Samples are swirled in this narrow-neck 250 ml conical flask, the only part of a shaker that touches them. ISO 1773 fixes its outside: body 85 mm, neck 34 mm, height 145 mm. It stands on a flat steel floor, and rubber teeth, 83 mm across when free, surround it 19 mm above that floor. They must grip just over its widest point, so that it cannot rise by itself. It is pushed in and pulled out by hand, feels 13.7 m/s² sideways, and is closed with a plug or foil. It is autoclaved at 121 °C between uses. The user reads the filling from 100 to 250 ml in steps of 50. With five to a machine, 7,500 are needed a year.

Borosilicate glass takes repeated autoclaving and leaves the sample alone. The flask is blown in a mould, which sets the outside that the teeth rely on, then annealed.

The foot is rounded with a 15 mm radius. This puts the widest point, 85 mm, 15 mm above the floor. At the teeth's height the body is about 84 mm across, so teeth of 83 mm press on it and the belly below holds it down. The large radius also avoids a sharp corner, where heat and handling would start cracks.

The wall is about 1.6 mm from the floor to the neck, which heats and cools evenly. The neck's bore of 30.8 mm opens into a rim flared to about 40 mm, for a plug or foil.

The marks are short ground lines, 0.8 mm high. The one for 250 ml lies at 66.8 mm, below half the height, and leaves room for the liquid to climb as it swirls.

With bare lines, the user could take one for the next and be 50 ml out, so 100, 150, 200 and 250 stand beside them in fired enamel, 4 mm high. The model leaves out this print and shows the lines alone, so the order for the flask must name the figures. Each figure's foot is level with its line, which keeps the 100 about 3 mm above the teeth. The lines follow the wall, which leans 16°, and are 0.1 mm deep throughout. Cut upright, 0.1 mm deep at the top, they would reach 0.33 mm at the lower edge, a fifth of the wall, and leave a ledge where cracks could start.

The model, in build123d:

```python
"""Flask."""

from build123d import *

FLASK_OUTER = [(0, 0), (47.5, 0, 15), (17, 104, 20), (17, 140.5, 6), (22, 145, 1.2), (18, 145)]
FLASK_INNER = [(0, 1.6), (45.4, 1.6, 13.4), (15.4, 103.8, 21.6), (15.4, 141.5, 6), (18, 145)]
FLASK_MARKS = [23, 34.3, 48.1, 66.8]  # heights of 100, 150, 200 and 250 ml; enamel figures, 4 mm high, are printed beside them and not modelled
MARK_W, MARK_DEPTH = 0.8, 0.1
CUT = Mode.SUBTRACT


def outline(points):
    """A closed outline; a third number rounds that corner."""
    with BuildSketch() as sketch:
        Polygon([p[:2] for p in points], align=None)
        for x, y, *radius in points:
            if radius:
                fillet(sketch.vertices().sort_by_distance((x, y, 0))[0], radius[0])
    return sketch.sketch


def turned(points, mode=Mode.ADD, place=Pos()):
    revolve(place * (Plane.XZ * outline(points)), Axis.Z.located(place), mode=mode)


def flask_radius(z):
    (foot, _, _), (neck, high, _) = FLASK_OUTER[1:3]
    return foot + (neck - foot) * z / high


with BuildPart() as flask:
    turned(FLASK_OUTER + FLASK_INNER[-2::-1])
    for z in FLASK_MARKS:  # each cut follows the wall's slope
        low, high = [(MARK_DEPTH - flask_radius(edge), edge) for edge in (z - MARK_W, z)]
        extrude(Plane.XZ * outline([low, high, (high[0] - 2, z), (low[0] - 2, z - MARK_W)]), 10, both=True, mode=CUT)

result = flask.part
```
